- Joins a spraying drone's rear arms, side beams and rear legs, and carries the battery socket.
- Datum: middle plane; a plane 1 mm aft of the side beams' rear ends (y aft); underside (z up). Top at z 96.
- Side beams: boxes 21 x 56 inside, running forward, 13.8° down; centre line at z 38 where y is 0. Inner face of outer wall at x ±176. 10 mm pins at (y, z) −12, 36 and −87, 28; M6 at −27, 46; −27, 26; −72, 38; −72, 20.5.
- Arm forks: four M6 each, 46 x 44, centred at ±158.3, 43.4, 46.5; facing outward, 33° aft and 2° down; rolled 11°, rear edge down.
- Underside, M5 (x, y): legs ±96, 14; ±126, 14; ±96, 70. Flow meter ±44, 70.
- Top: socket M5 ±44, 14 and ±44, 72; antennas M12 x 1 ±126, 35.
- Tail cover and plug clips: M4 at x ±72 and ±88, y 95, z 81.
- Cable looms pass fore and aft.
- Each arm lifts 450 N, 792 mm from its fork's face.
- Rain; 50,000 a year.

Faces at odd angles, and threads on every side, suit one A380 die casting with milled joint faces. It is a channel open toward the front, so one core forms the inside. The walls are 3 mm at the rim and thicken inward with draft; lands of 5 to 7 mm carry the threads in top and underside.

The arm's moment is 450 N × 0.792 m = 356 N·m. Over bolt rows 44 mm apart that pulls about 4 kN on each M6, so the slanted end walls are 8.5 mm thick. Two tongues, 7.5 mm thick at the root and 96 mm long, reach into the side beams and hold both pins and all four screws. Their upper edges follow the beams' slope; the lower ones stay nearly level.

The rear web has a rounded window of 72 x 50 mm on each side for the looms. Four short bosses on it take the M4 screws.

The model, in CadQuery:

```python
"""Rear crossbeam, drawn where it stands in the drone: the brief's y 0 is y 250 here, and its z 0 is z 542."""

from math import copysign, radians, tan
import cadquery as cq

BOTH = (1, -1)
PITCH = {4: 0.7, 5: 0.8, 6: 1.0}

FORK_BACK = -62
FORK_BOLTS = [(y, z) for y in (-14, 32) for z in (-22, 22)]
ARM_ROOT = (215, 320, 588)
ARM_TIP = (825, 720, 562)
HINGE_LEAN = 11
BEAM_RIM, BEAM_WEB = 250, 338
BEAM_BOTTOM, BEAM_TOP = 542, 638
BEAM_WALL, WEB_WALL, END_WALL, BEAM_LAND = 3, 3, 8.5, 8.5
WINDOW_X = (36, 108)
SIDE_OUT = 178
SIDE_WALL = 2
SIDE_Z = 580
SIDE_RUN = (448, 110)  # along y and z, from the front crossbeam to this one
SPIGOT_T, SPIGOT_HALF, SPIGOT_LENGTH, BEAM_DRAFT = 7.5, 27, 96, 0.55
SPIGOT_PIN, SPIGOT_PINS = 10, [(12, 2), (87, 10)]  # they take the moment without play: 3.1 kN each at full thrust, 155 MPa on the beam's wall
SPIGOT_SCREWS = [(27, -8), (27, 12), (72, 0), (72, 17.5)]
BOARD_LIFT = 7
SOCKET_SCREWS = [(126, 264), (96, 264), (96, 320)]
# x, width and thickness of the lands, in the top (1) and the underside (-1)
BEAM_LANDS = {1: [(44, 11, 7), (126, 19, 5)], -1: [(44, 11, 7), (96, 11, 6.5), (126, 11, 6)]}
FACE = SIDE_OUT - SIDE_WALL


def slope(angle):
    return tan(radians(angle))


def spot(place, *point):
    """A point of a piece, in the frame that the piece is placed in."""
    return (place * cq.Location(point)).toTuple()[0]


def rounded(corners, radius, y, inset=0.0):
    """A wire at y through counterclockwise corners (x, z), rounded by radius and then moved inward by inset."""
    corners = [cq.Vector(*c) for c in corners]
    path = cq.Workplane("XZ", origin=(0, y, 0))
    for i, corner in enumerate(corners):
        u = (corner - corners[i - 1]).normalized()
        v = (corners[(i + 1) % len(corners)] - corner).normalized()
        n1, n2 = cq.Vector(-u.y, u.x), cq.Vector(-v.y, v.x)
        bend = copysign(radius, u.cross(v).z)
        centre = corner - u * (radius * tan(u.getAngle(v) / 2)) + n1 * bend
        start, middle, tip = [centre + n * (inset - bend) for n in (n1, (n1 + n2).normalized(), n2)]
        path = path.lineTo(start.x, start.y) if i else path.moveTo(start.x, start.y)
        path = path.threePointArc((middle.x, middle.y), (tip.x, tip.y))
    return path.close().val()


def prism(corners, radius, y, height, draft):
    """A rounded outline at y, carried toward +y by height, which narrows by draft."""
    return cq.Solid.makeLoft([rounded(corners, radius, y), rounded(corners, radius, y + height, height * slope(draft))], True)


def arm_way(side):
    root, tip = [cq.Vector(side * x, y, z) for x, y, z in (ARM_ROOT, ARM_TIP)]
    return (tip - root).normalized()


def hinge_place(side):
    """Forks and roots are the same on all arms; two sets lie upside down."""
    out = arm_way(side)
    upright = cq.Plane(origin=(side * ARM_ROOT[0], *ARM_ROOT[1:]), xDir=out, normal=cq.Vector(0, 0, 1) - out * out.z)
    return cq.Location(upright) * cq.Location((0, 0, 0), (1, 0, 0), 90 - 90 * side - side * HINGE_LEAN)


def beyond(side, wall=0.0):
    """All that lies outside a slanted end, or outside the inner face of its wall."""
    plane = cq.Plane(origin=spot(hinge_place(side), FORK_BACK - wall, 0, 0), normal=arm_way(side))
    return cq.Workplane(plane).rect(400, 400).extrude(100)


def drilling(at, along, d, depth, thread=0, pitch=0):
    """A hole that is drilled after forming. With thread, d is the thread's size and thread its depth."""
    core = round(d - (pitch or PITCH[d]) + 0.01, 1) if thread else d
    r = core / 2
    mouth = [(d / 2, 0), (d / 2, thread), (r, thread)] if thread else [(r, 0)]
    profile = [(0, 0), *mouth, (r, depth), (0, depth + r * slope(31))]
    tool = cq.Workplane("XZ").polyline(profile).close().revolve(360, (0, 0), (0, 1))
    return tool.val().moved(cq.Location(cq.Plane(origin=at, normal=along)))


def tapped(face, points, d, pitch=0):
    """Tapped holes in the top (face 1) or the underside (-1) of the crossbeam, on both sides."""
    z = BEAM_TOP if face > 0 else BEAM_BOTTOM
    return [drilling((side * x, y, z), (0, 0, -face), d, BEAM_LAND + 5, BEAM_LAND + 3, pitch) for side in BOTH for x, y in points]


def fork_holes(side):
    place = hinge_place(side)
    return [drilling(spot(place, FORK_BACK, y, z), arm_way(side) * -1, 6, END_WALL + 5, END_WALL + 3) for y, z in FORK_BOLTS]


def spigot_holes(side):
    return [drilling((side * FACE, BEAM_RIM - y, SIDE_Z - z), (-side, 0, 0), 6, 13, 10.5) for y, z in SPIGOT_SCREWS]


def pin_holes(side):
    return [drilling((side * FACE, BEAM_RIM - y, SIDE_Z - z), (-side, 0, 0), SPIGOT_PIN, 11) for y, z in SPIGOT_PINS]


SOCKET_HOLES = tapped(-1, SOCKET_SCREWS, 5)
METER_HOLES = tapped(-1, [(44, 320)], 5)
BATTERY_SOCKET_HOLES = tapped(1, [(44, 264), (44, 322)], 5)
ANTENNA_HOLES = tapped(1, [(126, 285)], 12, pitch=1)
WEB_BOSSES = [(side * x, 623) for x in (72, 88) for side in BOTH]
WEB_HOLES = [drilling((x, BEAM_WEB + BOARD_LIFT, z), (0, -1, 0), 4, 13, 11.5) for x, z in WEB_BOSSES]

# The room inside the channel, with lands for the tapped holes
walls = []
for up, z in ((-1, BEAM_BOTTOM), (1, BEAM_TOP)):
    lands = sorted((side * x, width / 2, z - up * thick) for x, width, thick in BEAM_LANDS[up] for side in BOTH)
    thin = z - up * BEAM_WALL
    steps = [c for x, w, top in lands for c in ((x - w - 2, thin), (x - w, top), (x + w, top), (x + w + 2, thin))]
    walls += [(SPIGOT_T - FACE, thin), *steps, (FACE - SPIGOT_T, thin)][::-up]
room = cq.Workplane(obj=prism(walls, 1.5, BEAM_RIM, BEAM_WEB - WEB_WALL - BEAM_RIM, 1))
room = room.faces(">Y").edges().fillet(0.8)
for side in BOTH:
    room = room.cut(beyond(side, END_WALL))

# A channel that is open toward the drone's middle. Its slanted ends carry the forks, its spigots the side beams.
part = cq.Workplane("XY", origin=(-FACE, BEAM_RIM, BEAM_BOTTOM)).box(
    2 * FACE, BEAM_WEB - BEAM_RIM, BEAM_TOP - BEAM_BOTTOM, centered=False
)
for side in BOTH:
    part = part.cut(beyond(side))
part = part.cut(room)

for x, z in WEB_BOSSES:
    r = (4 + 4.5) / 2
    part = part.union(
        cq.Workplane(obj=cq.Solid.makeCone(r, r - BOARD_LIFT * slope(2), BOARD_LIFT, cq.Vector(x, BEAM_WEB, z), cq.Vector(0, 1, 0)))
    )

for side in BOTH:
    # The looms' way through the web
    x0, x1 = sorted(side * x for x in WINDOW_X)
    middle = (BEAM_BOTTOM + BEAM_TOP) / 2
    z0, z1 = middle - 27, middle + 23
    part = part.cut(cq.Workplane(obj=prism([(x0, z0), (x1, z0), (x1, z1), (x0, z1)], 8, BEAM_WEB - WEB_WALL, WEB_WALL, -5)))

    edge = [
        (0, -SPIGOT_HALF),
        (SPIGOT_LENGTH, SPIGOT_LENGTH * SIDE_RUN[1] / SIDE_RUN[0] - SPIGOT_HALF),
        (SPIGOT_LENGTH, SPIGOT_HALF - 1.5),
        (0, SPIGOT_HALF),
    ]
    wedge = (
        cq.Workplane("YZ", origin=(side * FACE, 0, 0))
        .polyline([(BEAM_RIM - y, SIDE_Z - z) for y, z in edge])
        .close()
        .extrude(15, both=True)
        .edges("|X and <Y")
        .fillet(5)
    )
    length = SPIGOT_LENGTH + 2
    inner = FACE - SPIGOT_T
    slab = (
        cq.Workplane("XY", origin=(0, 0, BEAM_BOTTOM))
        .polyline([
            (side * inner, BEAM_RIM),
            (side * FACE, BEAM_RIM),
            (side * FACE, BEAM_RIM - length),
            (side * (inner + length * slope(BEAM_DRAFT)), BEAM_RIM - length),
        ])
        .close()
        .extrude(BEAM_TOP - BEAM_BOTTOM)
    )
    part = part.union(wedge.intersect(slab))

holes = METER_HOLES + BATTERY_SOCKET_HOLES + ANTENNA_HOLES + WEB_HOLES + SOCKET_HOLES
for side in BOTH:
    holes += fork_holes(side) + spigot_holes(side) + pin_holes(side)
for hole in holes:
    part = part.cut(cq.Workplane(obj=hole))

result = part
```
